A pool cleaner's hose pushes onto this pipe by the female cuff of 38 mm (1.5 inch) pool hose, and the pipe must turn freely so that the hose doesn't wind up. Taking the top of a thrust washer, 39 to 47 mm in diameter, as zero, a nut encloses the pipe with a 52 mm room up to a shoulder at 4 mm, 42 to 45.2 mm in diameter, and then a bore that narrows to 40.6 mm at its end, 35.3 mm up. A guard wheel's hub, of 40.6 mm bore, turns on it from 58 to 99 mm, with an inner bead 6.5 mm wide and 38.9 mm in diameter at about 75 mm, and a 28.5 mm pipe stands inside up to 112 mm with suction passing round it. The hose pulls 150 N along or 100 N across at its cuff; 30,000 a year, in sun and chlorinated water.

The pipe spends its life in the sun, so it is ASA. A 48 mm flange, 3 mm thick, sits in the 4 mm space under the nut's shoulder. The 1 mm left over is end play, so the nut can't clamp it.

The pipe is 40 mm outside. A groove 0.8 mm deep keeps the wheel's bead at its height, and a 25° ramp on its upper side lets a hand pull the wheel off. At the end, a spigot grows from 38.1 to 38.8 mm over 30 mm behind a tapered nose, so the cuff tightens as it goes on.

Across the cuff, 100 N × 116 mm gives 11.6 N m at the nut's top. With a 2.1 mm wall that is 5.1 MPa, and the groove sees slightly less.

The bore narrows from 36.4 mm at the flange, which leaves about 3 to 4 mm round the inner pipe and lets one core draw out through the flange.

CAD program (build123d, mm):

```python
"""Hose pipe. Swivels in the nut and takes the hose's cuff."""

import math
from build123d import *

NECK_TOP = 268
PIPE_R, PIPE_TOP = 20, 440
SPIGOT_L, SPIGOT_NOSE, SPIGOT_D, SPIGOT_GRIP = 35, 5, 38.1, 0.7  # for the cuff of 38 mm (1.5 inch) pool hose, which it stretches on a slow taper
WASHER_T = 3.2
PIPE_FLANGE_R = 24
PIPE_FLANGE_T = 3
PIPE_AT = NECK_TOP + WASHER_T
HUB_AT = 329.5
TRACK_AT, TRACK_W, TRACK_DEPTH, TRACK_RAMP = 16.4, 7, 0.8, 25  # the hub's bead runs in a groove of the pipe, and pulls off over a ramp


def slope(degrees):
    return math.tan(math.radians(degrees))


def curve(points, y=0, closed=False):
    return Edge.make_spline([Vector(x, y, z) for x, z in points], periodic=closed)


def bounded(y, *runs):
    """A face at y inside runs of (x, z): each run is a spline, and straight lines link the runs."""
    edges = []
    for run, after in zip(runs, runs[1:] + runs[:1]):
        if len(run) > 2:
            edges.append(curve(run, y))
        elif len(run) == 2:
            edges.append(Edge.make_line(*((x, y, z) for x, z in run)))
        if math.dist(run[-1], after[0]) > 1e-6:
            edges.append(Edge.make_line((run[-1][0], y, run[-1][1]), (after[0][0], y, after[0][1])))
    return Face(Wire(edges))


def polygon(points, y=0):
    return bounded(y, *([p] for p in points))


PIPE_L = PIPE_TOP - PIPE_AT
PIPE_TRACK = HUB_AT + TRACK_AT - PIPE_AT
TRACK_RISE, SPIGOT_R = TRACK_DEPTH / slope(TRACK_RAMP), SPIGOT_D / 2
PIPE_OUTSIDE = [(0, 0), (PIPE_FLANGE_R - 0.4, 0), (PIPE_FLANGE_R, 0.4), (PIPE_FLANGE_R, PIPE_FLANGE_T - 0.2), (PIPE_R, PIPE_FLANGE_T),
                (PIPE_R, PIPE_TRACK - TRACK_W / 2 - 0.4), (PIPE_R - TRACK_DEPTH, PIPE_TRACK - TRACK_W / 2), (PIPE_R - TRACK_DEPTH, PIPE_TRACK + TRACK_W / 2),
                (PIPE_R, PIPE_TRACK + TRACK_W / 2 + TRACK_RISE), (PIPE_R, PIPE_L - SPIGOT_L - 2), (SPIGOT_R + SPIGOT_GRIP / 2, PIPE_L - SPIGOT_L),
                (SPIGOT_R, PIPE_L - SPIGOT_NOSE), (SPIGOT_R - 1.5, PIPE_L), (0, PIPE_L)]
PIPE_BORE = [(0, 0), (PIPE_R - 1.8, 0), (SPIGOT_R - 2.35, PIPE_L - SPIGOT_NOSE), (SPIGOT_R - 3, PIPE_L), (0, PIPE_L)]

with BuildPart() as pipe:
    revolve(polygon(PIPE_OUTSIDE), Axis.Z)
    revolve(polygon(PIPE_BORE), Axis.Z, mode=Mode.SUBTRACT)

result = pipe.part
```
